- Two of these form a car blower's power inlet, so 400,000 a year are needed.
- Mates with a standard receptacle for 6.3 x 0.8 blades, DIN 46244.
- Datum: the housing's front stop as x 0, positive toward the wire; height from this part's underside.
- Housing: the stop is a wall 1.2 thick, with an entry 6.7 wide. At least 9 mm of blade must stand beyond it. The cavity behind is 8.2 wide, 4 high above the datum and 18 long.
- A barb in the cavity's floor, 3.2 wide, from x 2.5 to 5.1, rises to 0.6. It has to hold this part against a pull on the wire.
- Wire: 2 mm² strands in 2.5 mm insulation, hanging free and shaken by the car.
- 18.6 A steady, about 25 A at most.

The standard fixes the blade at 6.3 x 0.8 mm, so I stamp the whole contact from 0.8 mm C260 brass strip. Nothing on it has to act as a spring. The blade reaches 11 mm forward, of which 9.8 stand beyond the housing's wall. Its corners are clipped by 1 mm and both faces of the tip are bevelled, to lead it into the receptacle.

Behind the blade the body widens to 7.8 mm. These shoulders meet the stop and take the pull when the plug comes off. The body's two front corners are square, with a round of 0.1 mm at most from the die, so at least 0.45 mm a side bears flat beside the 6.7 mm entry. Rounds of 0.5 mm, as on the back corners, would leave 6.8 mm of straight front edge: only 0.05 mm a side would bear flat, and the rounds would wedge into the entry. A window 3.6 mm wide lets the housing's barb up through the floor. The barb takes a pull on the wire, and the push when the plug goes on.

Two pairs of wings follow, one for the strands and one for the insulation, so that shaking doesn't work the bare strands. The narrowest section is the tail, 3 x 0.8 = 2.4 mm², or 7.8 A/mm² at 18.6 A.

The model, in CadQuery:

```python
"""Male blade."""

import cadquery as cq

TAB_W = 6.3
TAB_T = 0.8
MALE_L = 11
TAB_BEVEL = (1, 0.25)
TAIL_W, CRIMP_GAP, CRIMPS = 3, 1.5, ((4, 0.8), (3, 1.15))  # length and inside radius of the wings on the strands, and on the insulation
BARB_W = 3.2
BARB_L = 2.6
BODY_L = 7
BARB_X = 2.5


def slab(x0, x1, width):
    """A flat piece of the sheet from x0 to x1."""
    return cq.Workplane("XY", origin=(x0, 0, 0)).box(x1 - x0, width, TAB_T, centered=(False, True, False))


def crimp_x(k):
    """The middle of the wings on the strands (0), or on the insulation (1)."""
    return BODY_L + CRIMP_GAP * (k + 1) + k * CRIMPS[0][0] + CRIMPS[k][0] / 2


def wing(k, way):
    """A wing rolled up from the side of the tail and back over it."""
    length, radius = CRIMPS[k]
    root, end = way * TAIL_W / 2, way * 0.2
    middle, top = TAB_T + radius, 2 * (TAB_T + radius)
    return (
        cq.Workplane("YZ", origin=(crimp_x(k) - length / 2, 0, 0))
        .moveTo(root, 0)
        .threePointArc((root + way * (radius + TAB_T), middle), (root, top))
        .lineTo(end, top)
        .lineTo(end, top - TAB_T)
        .lineTo(root, top - TAB_T)
        .threePointArc((root + way * radius, middle), (root, TAB_T))
        .close()
        .extrude(length)
    )


# A 6.3 blade with its corners clipped
tip = -MALE_L
blade = slab(tip, 0, TAB_W).edges("|Z and <X").chamfer(1)

# A crimp contact, with x from its front stop to the wire; the housing's barb drops into the window in its floor
blade = (
    blade
    .union(slab(0, BODY_L, TAB_W + 1.5).edges("|Z and >X").fillet(0.5))  # the front corners bear on the stop: square, 0.1 round at most
    .union(slab(BODY_L, crimp_x(1) + CRIMPS[1][0] / 2, TAIL_W))
    .cut(slab(BARB_X - 0.2, BARB_X + BARB_L + 0.2, BARB_W + 0.4))
)

for way in (-1, 1):  # the wings are drawn as rolled; the crimping tool closes them further on the wire
    for k in range(len(CRIMPS)):
        blade = blade.union(wing(k, way))

run, drop = TAB_BEVEL
for z, way in ((0, 1), (TAB_T, -1)):
    wedge = (
        cq.Workplane("XZ")
        .polyline([(tip + 2 * run, z - way * drop), (tip - run, z + 2 * way * drop), (tip - run, z - way * drop)])
        .close()
        .extrude(TAB_W, both=True)
    )
    blade = blade.cut(wedge)

result = blade
```
